A washable mesh, 0.5 mm thick, cleans the air that enters a dehumidifier from below, and this piece keeps it flat. Both lie in a steel tray under the unit's base. The tray's floor is flat over 729 × 208 mm, its walls are 731 × 210 mm apart, and 11 mm is free between its floor and the base. Tray and base share six windows of 101 × 170 mm, centred and 113 mm apart. Two M4 thumb screws pass through at 226 mm either side of the centre and 93 mm towards the front. 800 m³/h flows upward through the mesh. The owner washes it with the mesh once or twice a year, in a chlorinated room at 30 °C. 3,000 are needed a year.

Washing and chlorine rule out bare steel, and 3,000 a year of a ribbed shape justify a mould, so the frame is ABS. It measures 729 × 208 mm, the tray's flat floor, and 10.5 mm high. With the mesh it fills the 11 mm and cannot rattle.

The floor is 2 mm thick with the same six windows, 0.10 m² in all, so air passes at about 2.2 m/s. The mesh is glued under it. A 2 mm rim and 2 mm ribs between the windows stiffen the long, thin frame, and stand where no air passes.

The screws fall in line with two ribs. A boss 12 mm across on each has an 8 mm hole, 2 mm clear of the screw all round. Walls have 1° of draft, and everything draws in one direction without slides.

CAD program (CadQuery, mm):

```python
"""Filter frame."""

import cadquery as cq

T = 1
B = 2 * T
FILTER_L, FILTER_W, HOLDER_H = 733, 212, 12
WINDOW, WINDOW_PITCH, WINDOWS = (101, 170), 113, 6
FILTER_SCREWS, FRAME_HOLE = [(s * 2 * WINDOW_PITCH, 93) for s in (-1, 1)], 8  # thumb screws at the front
FRAME_L, FRAME_W, FRAME_WALL, MESH_T = FILTER_L - 2 * B, FILTER_W - 2 * B, 2, 0.5
FRAME_H = HOLDER_H - T - MESH_T


def rounded(w, h, r):
    return cq.Sketch().rect(w, h).vertices().fillet(r)


def filter_windows():
    return (
        cq.Workplane("XY")
        .rarray(WINDOW_PITCH, 1, WINDOWS, 1)
        .placeSketch(rounded(*WINDOW, 5))
        .extrude(FRAME_H)
    )


def screw_cones(r1, r2):
    cone = cq.Solid.makeCone(r1, r2, FRAME_H)
    return cq.Workplane("XY").pushPoints(FILTER_SCREWS).eachpoint(lambda loc: cone.moved(loc))


frame = cq.Workplane("XY").placeSketch(rounded(FRAME_L, FRAME_W, 4)).extrude(FRAME_H, taper=1)

# pockets that leave a rim and ribs
top = cq.Workplane("XY", origin=(0, 0, FRAME_H))
inner, outer = (WINDOWS * WINDOW_PITCH + FRAME_WALL) / 2, FRAME_L / 2 - FRAME_WALL
pockets = (
    top.rarray(WINDOW_PITCH, 1, WINDOWS, 1)
    .placeSketch(rounded(WINDOW_PITCH - FRAME_WALL, FRAME_W - 2 * FRAME_WALL, 2))
    .extrude(FRAME_WALL - FRAME_H, taper=1)
)
end_pockets = (
    top.rarray(inner + outer, 1, 2, 1)
    .placeSketch(rounded(outer - inner, FRAME_W - 2 * FRAME_WALL, 2))
    .extrude(FRAME_WALL - FRAME_H, taper=1)
)

result = (
    frame.cut(pockets)
    .cut(end_pockets)
    .union(screw_cones(FRAME_HOLE / 2 + FRAME_WALL, FRAME_HOLE / 2 + FRAME_WALL - 0.2))
    .cut(screw_cones(FRAME_HOLE / 2, FRAME_HOLE / 2 + 0.1))
    .cut(filter_windows())
)
```
